- Closes the service opening in the rear wall of a mobile disinfection robot, and carries the fan that blows warm air out.
- Datum: centre of the opening, which is 110 × 64 mm with its corners cut off at 16 mm.
- The wall has four M3 threads on 104 × 56 mm.
- Fan: 60 × 60 × 25 mm, 64 g, 38 m³/h, 57 mm bore, four M4 fixings on 50 × 50 mm. It sits inside and must come out with the hatch.
- Room on the wall: 134 mm wide, 44 mm up and 40 mm down from the centre.
- No finger may reach the blades.
- Wiped down often, and lit by UV-C lamps.
- 20 a year.

The hatch has to cover a hole, hold 64 g and let air through, so a flat plate is enough. I laser it from 1.52 mm steel and powder coat it; all holes and slots come in the same cut.

At 120 × 72 mm it laps the opening by 5 mm at the ends and 4 mm above and below. The four 3.4 mm screw holes then sit 8 mm from each edge. The fan's 4.5 mm holes lie on its own 50 mm square, and the 60 mm frame passes the 64 mm opening with 2 mm to spare above and below.

The grille is seven level slots inside the fan's bore, 4 mm wide at 7 mm pitch. A finger can't enter 4 mm, and the bars between are still 3 mm wide. The slots open about 1,300 mm², half the bore's area. The corners are rounded at 4 mm for the hand that wipes them.

The part in CadQuery (millimetres):

```python
"""Hatch."""

import math
import cadquery as cq

SHEET_T = 1.52
CLEAR = {3: 3.4, 4: 4.5, 5: 5.5, 6: 6.6, 8: 9}  # clearance holes
FAN_HOLES = 50
FAN_BORE = 57
HATCH = (120, 72)
HATCH_R = 4
HATCH_SCREWS = (104, 56)
GRILLE_W, GRILLE_PITCH = 4, 7


def grille():
    """The fan's finger-safe outlet: level slots within its bore."""
    slots = cq.Workplane("XY")
    for k in range(-3, 4):
        length = 2 * math.sqrt((FAN_BORE / 2) ** 2 - (k * GRILLE_PITCH) ** 2) - 2
        slots = slots.pushPoints([(0, k * GRILLE_PITCH)]).slot2D(length, GRILLE_W).extrude(SHEET_T)
    return slots


hatch = (
    cq.Workplane("XY")
    .box(*HATCH, SHEET_T, centered=(True, True, False))
    .edges("|Z")
    .fillet(HATCH_R)
    .cut(grille())
    .faces(">Z")
    .workplane(origin=(0, 0, SHEET_T))
    .rarray(FAN_HOLES, FAN_HOLES, 2, 2)
    .hole(CLEAR[4])
    .faces(">Z")
    .workplane(origin=(0, 0, SHEET_T))
    .rarray(*HATCH_SCREWS, 2, 2)
    .hole(CLEAR[3])
)

result = hatch
```
